- Right-hand wall of a quadcopter's camera cage, and half of its landing gear.
- Datum: frame centre at ground level; y to the tail, z up.
- M3 screws at (−69, 64), (−46.2, 7), (69, 7), (−46.2, 38.25) and (69, 38.25). The last has a countersunk head that stays flush outside.
- The camera seat turns about (−69, 64). Its M3 clamp screw moves 22 mm from there, from 10° to 45° below the rearward horizontal.
- The camera's 11 mm thumbscrew passes over this part, lowest at (−44.6, 70.7).
- An inner plate rests on it at z = 34, from y = −38.5 back. A battery plate lies higher, from z = 40.5 to 43, and covers this wall from y = −39.5 to 63. Boards and leads need the side open from y = −33 to 59, above z = 10.
- A key 4.75 mm thick and 7 mm tall enters at (−44.3, 23).
- Flight camera at (−62, 23): its lens needs guarding and its side screw reaching.
- A belly cover pushes up at z = 4.5, from y = −29.5 to 54.5.
- Landing: about 120 N on this side. 1,000 a year, plus as many mirrored.

One flat piece does all of this, so it is routed from 3 mm sheet, a woven carbon-epoxy. Only the flush tail screw makes it handed. Its countersink is 1.6 mm deep and leaves 1.4 mm of straight hole.

Two skids touch the ground. Between them a rail 5 mm deep arches at z = 4.5, with the belly cover beneath it and the boards' open side above. The rail is the weak member, and it decides the material. In phenolic laminate a stone at mid-span would break it at about 50 N if its ends can turn. Held ends would only double that, so a landing of 120 N on such a stone would break it either way. With free ends that landing bends the 91 mm span to about 220 MPa, over twice what phenolic laminate bears. The carbon-epoxy has a bending strength of at least 500 MPa, about 2.3 times that stress. It has this strength only along its fibres, so the part is routed with one set of them along the rail. Carbon also conducts, so leads that rest on the wall's edges need a sleeve.

The front post leans back to y = −34.5 at its top, so a landing pushes on the inner plate as well as on the screws.

The tilt slot is 3.2 mm wide, and its ends stop the camera at 10° and 45°. The cheek's upper edge falls towards the tail and leaves the thumbscrew about 1 mm at 45°. A bow runs ahead of the flight camera, and the window behind it gives access to the side screw. The key slot is 4.7 mm wide, 0.05 mm tight on the key.

The part in build123d (millimetres):

```python
"""Side plate. The right one. The screw into the tail block lies flush in its outer face.

Drawn lying flat: x is the frame's y, y is the frame's z, and z runs outward from the inner face.
"""

import math
from build123d import *

deck_z = 43  # top of the battery plate above the skids; it leaves 24.5 between the rail and the inner plate
deck_t = 2.5
arm_t = 4.5
inner_t = 2
arm_z = deck_z - deck_t - arm_t / 2
inner_z = deck_z - deck_t - arm_t - inner_t
m3_clear = 3.2
sink_d = 6.4  # 90 degree seat of a flush DIN 7991 M3 head
tail_screw = (5, 69)
nose_screw = (4, -46.2)
side_t = 3  # woven carbon-epoxy, at least 500 MPa in bending, with one set of its fibres along x for the rail
rail_z, rail_h = 4.5, 5  # the rail arches from skid to skid, over the canopy's flange
rail_front, rail_back, rail_ramp = -33, 58, 5
shoulder_y = -39.5
lug_r = 5
post_foot, post_y = -38.5, -34.5  # rear edge of the front post, whose top bears under the inner plate
guard = [(-81, 33.5, 12), (-79, 10, 10), (-58, 0, 20)]  # bow round the flight camera's lens: y, z, radius
throat_z = 51  # where the bow leaves the cheek
cheek_slope = 12.5  # of its top edge, which the action camera's thumbscrew passes at every angle
cheek_windows = [[(-68, 61, 2), (-77, 33, 8), (-75.3, 12.7, 6), (-51, 1.3, 5), (-51, 38, 10)],
                 [(-64.5, 64, 1.5), (-59.5, 52, 1.5), (-52, 61.5, 1.5)],
                 [(67, 12.5, 1.9), (71, 12.5, 1.9), (71, 32.5, 1.9), (67, 32.5, 1.9)]]
key_slot, key_slot_z = (21, 4.7), 22  # in the front post; it takes a key of the camera holder
chin_post = (nose_screw[1], 7)  # y and z of the front lower standoff
tail_post = (tail_screw[1], chin_post[1])
pivot = (-69, 64)  # y and z
nose_r = 5.5
clamp_reach = 22  # from the pivot to the clamp screws
tilt_low = 10
tilt_high = 45
grip = 0.05  # by which the key is tight in its slot
sleeve_r = 4.3
lug, nose_post = (tail_screw[1], arm_z), (nose_screw[1], arm_z)  # y and z of the tail block and the nose block


def rounded(corners):
    """A face through corners (x, y, radius)."""
    area = sum(a[0] * b[1] - b[0] * a[1] for a, b in zip(corners, corners[1:] + corners[:1]))
    with BuildSketch(mode=Mode.PRIVATE) as face:
        Polygon(*[c[:2] for c in (corners if area > 0 else corners[::-1])], align=None)
        for x, y, r in corners:
            if r:
                fillet(face.vertices().sort_by_distance((x, y, 0))[0], r)
    return face.sketch


def side_outline():
    """Skids, rail, tail post, front post, cheek and camera guard; the sketch's x is the frame's y."""
    nose_y, cheek_y, rail_top = pivot[0] - nose_r, shoulder_y - 0.5, rail_z + rail_h
    nose_top = pivot[1] + nose_r * math.tan(math.radians(45 + cheek_slope / 2))
    cheek_top = nose_top - (cheek_y - nose_y) * math.tan(math.radians(cheek_slope))
    arch = [(rail_front - rail_ramp, 0, 4), (rail_front, rail_z, 4), (rail_back, rail_z, 4), (rail_back + rail_ramp, 0, 4)]
    tail = [(lug[0] + lug_r, 0, 6), *[(lug[0] + s * lug_r, lug[1] + lug_r, lug_r - 0.1) for s in (1, -1)], (lug[0] - lug_r, rail_top, 5)]
    post = [(post_foot, rail_top, 5), (post_y, inner_z, 0.8), (cheek_y, inner_z, 1.2)]
    cheek = [(cheek_y - 1, cheek_top, nose_r), (nose_y, nose_top, nose_r), (nose_y, throat_z, 20)]
    return rounded([*arch, *tail, *post, *cheek, *guard])


def side_windows():
    with BuildSketch(mode=Mode.PRIVATE) as face:
        for window in cheek_windows:
            add(rounded(window))
        with Locations((chin_post[0] + sleeve_r - (key_slot[1] + grip) / 2, key_slot_z)):
            SlotOverall(*key_slot, rotation=90)
    return face.sketch


def tilt_slot():
    with BuildSketch(mode=Mode.PRIVATE) as face:
        with BuildLine():
            arc = CenterArc(pivot, clamp_reach, -tilt_high, tilt_high - tilt_low)
        SlotArc(arc, m3_clear)
    return face.sketch


standoffs = [pivot, chin_post, tail_post]
side_holes = [*standoffs, nose_post, lug]

outline, openings = side_outline(), [tilt_slot(), side_windows()]
with BuildPart() as part:
    extrude(outline, amount=side_t)
    for opening in openings:
        extrude(opening, amount=side_t, dir=(0, 0, 1), mode=Mode.SUBTRACT)
    with Locations(*side_holes):
        Hole(m3_clear / 2)
    with Locations((*lug, side_t)):
        CounterSinkHole(m3_clear / 2, sink_d / 2, counter_sink_angle=90)

result = part.part
```
